This tub is the lower housing of a 12 kg benchtop centrifuge with mains parts inside, 3,000 a year; x runs rearward and y to the user's left from the rotor's axis, heights from the bench. It stands on four feet 10 high, whose M4 studs at (±113, ±112) also clamp a chassis plate with its underside 17 up, and it meets the upper shell on a 408 x 340 outline that climbs from 83 to 121 at the rear, where that shell's 3 mm wall has a 1.6 inner rebate; its screw bosses end at (±134, ±102), 179 up in front and 167 behind. The walls also take a snap-in C14 inlet (body 42 x 24, panel 2.5) at (169, -57, 60), cooling air from front to rear, and a 0.8 cord with a 3.4 stop at (-208, -90, 42), and the floor takes a 19 bore drain hose at (132, 70) and drips at (-159, 67).

Mains parts inside call for a flame-retardant grade, and 3,000 a year pays for a mould, so this is ABS V0, injection moulded with 3 mm walls.

- **Weight:** pads on the floor meet the chassis plate at 17, so most of each foot's share, 118 / 4 = 30 N, passes straight through them.
- **Towers:** four towers rise to the upper shell's bosses. They are bored from below to within 3 mm of their tops, so short screws reach and no thick plastic sinks.
- **Seam:** a 1.4 mm lip enters the rebate with 0.2 play and lines up the shells.
- **Air:** 23 slots in front and 23 behind are cut in walls that slope outward, so they draw with the main mould. The inlet's window and the cord's hole need slides.
- **Inlet:** the wall is thinned to 2.5 where the catches grip.
- **Cord:** its hole narrows to 2.4, which the 3.4 stop can't pass.
- **Drains:** a spigot of 19.5 to 19.9 stretches the hose, and a hole of about 5 lets the drips out.

The model, in CadQuery:

```python
"""Lower shell."""

from math import cos, pi, sin
import cadquery as cq

WALL = 3
FLOOR, SEAM, DECK, BULGE = 10, 83, 191, 0.05
WAIST = (231, 176.5, 170, 4.4, 5.7)
LOWER = ((FLOOR, 0, 173, 146, 144, 4.3, 5.4), (27, 0.1, 207, 163.5, 160, 4.3, 5.2), (52, 0.45, 221, 171, 167.5, 4.4, 5.5),
         (SEAM, 1, *WAIST), (162, 0, 245, 179, 174, 4.4, 5.7))
SEAM_BAND = ((60, 0, *WAIST), (140, 0, *WAIST))
FEET = [(x, y) for x in (-113, 113) for y in (-112, 112)]
TOWERS, TOWER_DROP = [(x, y) for x in (-134, 134) for y in (-102, 102)], 24
VENT_PITCH, VENT_COUNT, TALL_VENTS = 6.2, 23, 11
INLET = cq.Plane(
    cq.Location((169, -57, 60), (0, 0, 1), -3.5)
    * cq.Location((0, 0, 0), (0, 1, 0), 9)
    * cq.Plane.named("YZ").location
)
INLET_PANEL = 2.5  # the wall is thinned to this at the inlet's catches
CORD_HOLE = (-208, -90, 42)
DRAIN, OUTLET = (-159, 67), (132, 70)  # in the floor, for the drips and the drain hose
HOSE_D = 19
HOSE_GRIP = 15
PLATE_Z = 17


def seam(x):
    """How far the seam bows up at x."""
    return (x + 140) ** 2 / 2640


def deck(x):
    """How far the upper shell's top rises toward the front at x."""
    return 19.5 * ((170 - x) / 340) ** 4


def turned(points):
    return cq.Workplane("XZ").polyline(points).close().revolve()


def posts(places, z0, z1, d0, d1=None):
    post = turned([(0, z0), (d0 / 2, z0), ((d1 or d0) / 2, z1), (0, z1)]).val()
    return cq.Workplane("XY").pushPoints(places).eachpoint(lambda loc: post.moved(loc))


def ring(row):
    z, share, front, rear, half, n_front, n_rear = row
    for k in range(48):
        c, s = cos(k * pi / 24), sin(k * pi / 24)
        n = n_front if c > 0 else n_rear
        u, v = (-w * (abs(c) ** n + abs(s) ** n) ** (-1 / n) for w in (c, s))
        x = (rear - front) / 2 + (rear + front) / 2 * u * (1 - BULGE * v * v)
        yield cq.Vector(x, half * v * (1 - BULGE * u * u), z + share * seam(x))


def hull(rows, wall=0):
    """The smooth body through the rows, or the room that lies a wall inside it."""
    rings, wires = [list(ring(row)) for row in rows], []
    for i, points in enumerate(rings):
        low, high = rings[max(i - 1, 0)], rings[min(i + 1, len(rings) - 1)]
        out = [(points[(k + 1) % 48] - points[k - 1]).cross(high[k] - low[k]).normalized() for k in range(48)]
        if i in (0, len(rings) - 1):
            level = round(out[12].z)
            out = [cq.Vector(n.x * (1 - abs(level) / 2), n.y * (1 - abs(level) / 2), level) for n in out]
        edge = cq.Edge.makeSpline([p - n * wall for p, n in zip(points, out)], periodic=True, parameters=list(range(49)))
        wires.append(cq.Wire.assembleEdges([edge]))
    return cq.Workplane(obj=cq.Solid.makeLoft(wires))


def above(z):
    """All that lies over the seam's curve, set at the height z."""
    return (
        cq.Workplane("XZ", origin=(0, 300, 0))
        .spline([(x, z + seam(x)) for x in range(-300, 301, 25)])
        .lineTo(300, 400)
        .lineTo(-300, 400)
        .close()
        .extrude(600)
    )


def tower_top(x):
    return DECK + deck(x) - TOWER_DROP


def vents(row, top, x0, x1):
    slot = (
        cq.Workplane("YZ", origin=(x0, 0, 0))
        .polyline([(-1.8, 5), (1.8, 5), (1.3, top), (-1.3, top)])
        .close()
        .extrude(x1 - x0)
        .edges("|X and >Z")
        .fillet(1.1)
        .val()
    )
    return cq.Workplane("XY").pushPoints([(0, k * VENT_PITCH) for k in row]).eachpoint(lambda loc: slot.moved(loc))


lip = hull(SEAM_BAND, 1.6).intersect(above(SEAM - 2)).cut(above(SEAM + 2))

# screw towers, foot pads and the hose's spigot
inside = posts([OUTLET], 5, PLATE_Z + HOSE_GRIP, HOSE_D + 1.1, HOSE_D + 0.5).union(posts(FEET, 5, PLATE_Z, 11, 10))
for x, y in TOWERS:
    tower = turned([(0, 5), (13.3, 5), (12, 26), (7.25, tower_top(x)), (0, tower_top(x))])
    inside = inside.union(tower.translate((x, y, 0)))
inside = inside.cut(cq.Workplane("XY").box(500, 500, 40, centered=(True, True, False)).cut(hull(LOWER, WALL / 2)))

shell = hull(LOWER).cut(above(SEAM - 0.4)).union(lip).cut(hull(LOWER, WALL)).union(inside)
for x, y in TOWERS:
    shell = shell.cut(posts([(x, y)], 5, tower_top(x) - WALL, 20.5, 9.5))
shell = (
    shell.cut(posts(TOWERS, 5, 190, 4.5))
    .cut(posts(FEET, 5, 20, 4.8, 4.4))
    .cut(posts([OUTLET], 5, 40, HOSE_D - 3, HOSE_D - 3.6))
    .cut(posts([DRAIN], 5, 20, 5.5, 5))
)

# the mains inlet
inlet_back = cq.Workplane(INLET).workplane(offset=-2)
thinning = (
    cq.Workplane("YZ")
    .polyline([(-8, -5), (-6, -INLET_PANEL), (5, -INLET_PANEL), (24, -5)])
    .close()
    .extrude(22.4, both=True)
    .val()
    .moved(INLET.location)
)
window = inlet_back.rect(42.3, 25).val().translate(cq.Vector(-8, 0, 0))
shell = (
    shell.union(inlet_back.box(45, 27, 2, centered=(True, True, False)))
    .cut(cq.Workplane(obj=thinning))
    .cut(cq.Workplane(obj=cq.Solid.extrudeLinear(window, [], cq.Vector(80, 0, 0))))
)

# the cord's hole, which narrows inside so that the stop stays out
cord_hole = (
    turned([(0, -10), (1.2, -10), (1.2, -0.5), (2.5, 0.5), (2.5, 80), (0, 80)])
    .rotate((0, 0, 0), (0, 1, 0), -90)
    .translate(CORD_HOLE)
)
shell = shell.cut(cord_hole)

row = range(-(VENT_COUNT // 2), VENT_COUNT // 2 + 1)
shell = (
    shell.cut(vents([k for k in row if abs(k) <= TALL_VENTS // 2], 46, 144, 190))
    .cut(vents([k for k in row if abs(k) > TALL_VENTS // 2], 31, 144, 190))
    .cut(vents(row, 28, -230, -184))
)

result = shell
```
